We need 6,000 planet gears a year for the fast stage of a robot joint. Each runs between a sun of 16 teeth (module 0.5, 20°, shift +0.3) and an internal ring of 80 teeth (shift -0.3), 12 mm off their common axis, on a 3 x 9 x 2.5 ball bearing whose front end stands 0.2 mm behind the carrier. At peak each mesh carries 66 N, the gear turns at up to 960 rpm against its carrier in grease, nothing but its fit on the bearing keeps it in place along the axis, and the sun is pushed into mesh from the rear when the motor is fitted.

A 20 mm ring radius and a 12 mm centre distance leave a pitch radius of 8 mm, so 32 teeth, with a shift of -0.3 against the sun's +0.3. The gear is turned and hobbed from 16MnCr5, then case-hardened, and its bore is ground afterwards.

Its face is 2.5 mm, the bearing's own width, so it needs no hub and keeps the 0.2 mm to the carrier. With 66 N a mesh this is wide enough. The roots lie at 14.45 mm and the bore at 8.99 mm, which leaves a rim of 2.7 mm.

Since only the press fit stops it from wandering, the bore gets a narrow band: it is ground to 8.99 mm, -0.006 to 0 mm, for a nominal press of 0.01 mm. A bearing of the normal class may measure only 8.992 mm outside, and in the widest bore, 8.99 mm, it still has a press of 0.002 mm. With an upper end of +0.003 mm the bore could reach 8.993 mm, where that bearing would have 0.001 mm of play and let the gear wander. In the tightest bore, 8.984 mm, a full 9 mm bearing has a press of 0.016 mm. The model below has the nominal bore, with the band in a comment. A 0.3 mm chamfer starts the bearing. The tips are chamfered by 0.2 mm at both ends, so the sun slides in and the gear can be fitted either way round. The teeth are thinned by 0.022 mm for backlash.

The part in FreeCAD (millimetres):

```python
"""Input planet. Z is its own axis; z = 0 is its rear face, 2.7 mm behind the carrier."""

from math import acos, cos, degrees, pi, radians, sin, tan
import FreeCAD as App
import Part
from FreeCAD import Vector

LEAD_IN = 0.3  # chamfer on seats and spigots
BEARING_PRESS = 0.01  # nominal press of the bearing in the bore
PLANET_BEARING = (3, 9, 2.5)  # MR93, open: 125 N at peak torque, static rating 185 N
MODULE, PRESSURE_ANGLE = 0.5, 20
PLANET_TEETH = 32
SHIFT = 0.3  # plus on the suns, minus on planets and ring
INPUT_THINNING = 0.022  # off each tooth's thickness, for backlash
TOOTH_DEPTH, ROOT_FILLET = 2.25 * MODULE, 0.2
TIP_CHAMFER = 0.2  # on the ends that slide into mesh
PLANET_TIP_D = MODULE * (PLANET_TEETH + 2 - 2 * SHIFT)
INPUT_FACE, INPUT_BORE = PLANET_BEARING[2], PLANET_BEARING[1] - BEARING_PRESS  # bore ground to -0.006 / 0, so that the smallest bearing is still tight
Z_AXIS = Vector(0, 0, 1)


def polar(r, angle):
    return Vector(r * cos(radians(angle)), r * sin(radians(angle)), 0)


def angles(count, first=0):
    return [first + k * 360 / count for k in range(count)]


def half_section(*corners):
    """The sketch of a turned piece, from (diameter, z, chamfer)."""
    points = []
    for before, here, after in zip(corners[-1:] + corners[:-1], corners, corners[1:] + corners[:1]):
        corner = Vector(here[0] / 2, 0, here[1])
        for d, z, _ in (before, after):
            points.append(corner + (Vector(d / 2, 0, z) - corner).normalize() * here[2])
    return Part.Face(Part.makePolygon(points + points[:1]))


def teeth_outline(teeth, shift, root_d, tip_d, thinning, root_fillet=ROOT_FILLET):
    """Involute teeth, the first centred on +X."""
    pressure = radians(PRESSURE_ANGLE)
    pitch_r, root_r, tip_r = MODULE * teeth / 2, root_d / 2, tip_d / 2
    base_r = pitch_r * cos(pressure)
    thickness = MODULE * (pi / 2 + 2 * shift * tan(pressure)) - thinning

    def half_angle(r):
        roll = acos(min(base_r / r, 1))
        return degrees(thickness / (2 * pitch_r) + tan(pressure) - pressure - tan(roll) + roll)

    foot_r = root_r + root_fillet
    knee_r = min(max(base_r, foot_r) + 0.3, pitch_r)
    root_half = half_angle(foot_r) + degrees(root_fillet / root_r)

    def flank_edges(side):
        """One side of the tooth, from root to tip."""
        def flank(*radii):
            return [polar(r, side * half_angle(r)) for r in radii]
        bend = polar(root_r + 0.3 * root_fillet, side * (0.7 * half_angle(foot_r) + 0.3 * root_half))
        return [
            Part.Arc(polar(root_r, side * root_half), bend, *flank(foot_r)).toShape(),
            Part.Arc(*flank(foot_r, (foot_r + knee_r) / 2, knee_r)).toShape(),
            Part.Arc(*flank(knee_r, (knee_r + tip_r) / 2, tip_r)).toShape(),
        ]

    tip = Part.Arc(polar(tip_r, -half_angle(tip_r)), polar(tip_r, 0), polar(tip_r, half_angle(tip_r))).toShape()
    root = Part.Arc(polar(root_r, root_half), polar(root_r, 180 / teeth), polar(root_r, 360 / teeth - root_half)).toShape()
    tooth = [*flank_edges(-1), tip, *reversed(flank_edges(1)), root]
    return Part.Face(Part.Wire([edge.rotated(Vector(), Z_AXIS, a) for a in angles(teeth) for edge in tooth]))


face = INPUT_FACE
bore = INPUT_BORE
mouth = LEAD_IN
thinning = INPUT_THINNING

blank_d = PLANET_TIP_D + 2 * TIP_CHAMFER
rim = [(blank_d, 0, 2 * TIP_CHAMFER), (blank_d, face, 2 * TIP_CHAMFER)]
blank = half_section((bore, 0, mouth), *rim, (bore, face, mouth)).revolve(Vector(), Z_AXIS, 360)
blank = blank.rotated(Vector(), Z_AXIS, 180 / PLANET_TEETH)  # the seam lies in a tooth gap

outline = teeth_outline(PLANET_TEETH, -SHIFT, PLANET_TIP_D - 2 * TOOTH_DEPTH, PLANET_TIP_D, thinning)
teeth = outline.translated(Vector(0, 0, -face)).extrude(Vector(0, 0, 3 * face))

result = blank.common(teeth)
Part.show(result)
```
